Inside a pallet truck's lifting carriage, a crank turns 35 degrees and pushes one rod in each fork. This part is its body. It turns on a fixed 25 mm shaft between two brackets whose inner faces are 245 mm either side of the centre, on bushes 28 mm outside and 30 long, one in each end. Two pairs of arms are welded round it: 15 mm thick at ±179.5 mm, and 25 mm thick at ±215. The arms' hubs are about 60 mm across. On each side the outer arm meets 28.4 kN from its rod, 42 mm from the axis, and the inner arm supplies the opposing torque. At full lift the frame comes within 33 mm of the axis. 150 are needed a year.

Each side has to pass 28.4 kN x 42 mm = 1.19 kN m from one arm to the other. I choose thick S355 tube, 45 mm outside and 27 inside, which sees about 77 MPa in torsion between the arms. The rod's force also bends it: 14 mm from the middle of the bush, that is about 400 N m, or 51 MPa. The outside still leaves each arm a ring of some 7 mm.

The tube is sawn to 488 mm, which gives 1 mm of play at each bracket. Only the last 30 mm at each end is bored to 28 mm for the bushes, with a lead-in. Those seats are finished after the arms are on, because the outer arms' welds lie right over them and would pull them out of round.

The part in CadQuery (millimetres):

```python
"""Crank tube."""

import cadquery as cq

SIDES = (-1, 1)  # the tube's two ends, along z
CRANK_TUBE = 45
CRANK_HALF = 244

CRANK_BUSH, CRANK_BORE = (28, 30), 27

seat = CRANK_HALF - CRANK_BUSH[1]
end = (
    (CRANK_BORE, seat),
    (CRANK_BUSH[0], seat),
    (CRANK_BUSH[0], CRANK_HALF - 0.5),
    (CRANK_BUSH[0] + 1, CRANK_HALF),
    (CRANK_TUBE, CRANK_HALF),
)

result = (
    cq.Workplane("XZ")
    .polyline([(d / 2, s * z) for s in SIDES for d, z in end[::-s]])
    .close()
    .revolve(360, (0, 0), (0, 1))
)
```
